Each of a toy truck's three axles joins two wheels, which turn with it, and runs dry in 2.9 mm holes, about 2.84 mm once painted, in chassis sides whose outer faces are 17 mm from the centre line. The hubs have blind sockets 2.4 mm across and 6.5 mm deep, with their floors 23.9 mm from the centre line; inside each, two rings stand 0.06 mm proud, lying between 1.2 and 2.0 mm and between 2.8 and 3.6 mm from the floor. A wheel must hold against a 90 N pull, and one axle may have to carry a 50 N hand, shared by wheels centred 22 mm out. It works in sand and damp; 600,000 a year.

Plain wire does this: C10C steel, 2.5 mm across, cut and pointed on a header and zinc plated. It is 47.8 mm long, so both ends reach the socket floors.

The wire is 0.1 mm larger than the sockets and grips by that squeeze. Each end is also knurled, to crests of 2.7 mm that still pass the painted holes. Two rolled grooves at each end, 0.8 mm wide and 0.2 mm deep, start 1.2 and 2.8 mm from the tip, where the hubs' rings drop in. The 0.3 mm chamfers lead the wire into the sockets. Whether the joint keeps its 90 N as the plastic relaxes has to be tested.

With 25 N on each wheel, acting 5.5 mm from the middle of the chassis side's steel, the bending moment is 138 N mm. That gives 90 MPa in the wire, so there is no need to go thicker.

The part in CadQuery (millimetres):

```python
"""Axle."""

import cadquery as cq

TRACK = 25.5
SOCKET_DEPTH = 6.5
AXLE_D = 2.5
END_FLOAT = 0.8
GROOVES = (1.2, 2.8)
GROOVE_W = 0.8
GROOVE_D = 2.1
FRAME_HALF = 17
HUB_L = TRACK - FRAME_HALF - END_FLOAT / 2
AXLE_L = 2 * (TRACK - HUB_L + SOCKET_DEPTH)
AXLE_POINT = 0.3

# both ends are knurled, to crests 2.7 across; the knurls aren't drawn
axle = cq.Workplane("XY").cylinder(AXLE_L, AXLE_D / 2).edges("%CIRCLE").chamfer(AXLE_POINT)
grooves = (
    cq.Workplane("XZ")
    .pushPoints([(AXLE_D / 2, s * (AXLE_L / 2 - start - GROOVE_W / 2)) for start in GROOVES for s in (-1, 1)])
    .rect(AXLE_D - GROOVE_D, GROOVE_W)
    .revolve(360, (0, 0, 0), (0, 1, 0))
)

result = axle.cut(grooves)
```
